A pod opener's lever hangs under its base on a vertical journal. Its weight rests on a bush higher up. This part stops the lever from being lifted, and keeps its bar from rubbing on the bearing bridge.
- Journal: 34.93 mm in diameter.
- Bridge above, lever bar below, both anodised aluminium, with 7 mm between their faces when the lever hangs down.
- The bar is 18 mm wide and reaches 24 mm past the axis at its short end.
- The lever may rise by 0.3 mm at most.
- A hand that lifts the grip with 30 N presses the bar against this part with about 160 N.
- Round it, the base's bottom cover has a 50 mm hole, which should stay as nearly closed as possible: wear particles lie behind it.
- The lever swings 60°, without lubricant, in an ISO class 5 room.
- 100 a year are needed.

Two anodised aluminium faces would grind on each other without grease, so a loose plastic ring goes between them. Acetal runs dry on both. It is turned from bar and faced to thickness.

The ring is 6.75 mm thick, which leaves 0.25 mm of the 7 mm gap as end play. Its bore of 35.2 mm is 0.27 mm larger than the journal, so it turns freely, and journal, bridge and bar keep it captive without any fastening.

The outside diameter is 48 mm. It fills the cover's 50 mm hole but for a gap of 1 mm all round, and it ends level with the bar's short end. The bar bears on it over some 18 × 5.9 mm a side, so a lifted grip presses with 160 / 106 = 1.5 MPa on average, which acetal takes easily. The outer edges are broken by 0.5 mm.

The part in OpenSCAD (millimetres):

```openscad
// Thrust ring.

$fn = 180;

FOOT_H = 12;
ARM_TOP = FOOT_H - 1.5;  // it swings just under the base
BRIDGE_Z = FOOT_H + 5.5;
THRUST_D = 48;
THRUST_BORE = 35.2;
END_PLAY = 0.25;
THRUST_T = BRIDGE_Z - ARM_TOP - END_PLAY;
EDGE = 0.5;

module ring() {
    rotate_extrude()
        polygon([
            [THRUST_BORE / 2, 0],
            [THRUST_D / 2 - EDGE, 0],
            [THRUST_D / 2, EDGE],
            [THRUST_D / 2, THRUST_T - EDGE],
            [THRUST_D / 2 - EDGE, THRUST_T],
            [THRUST_BORE / 2, THRUST_T]
        ]);
}

ring();
```
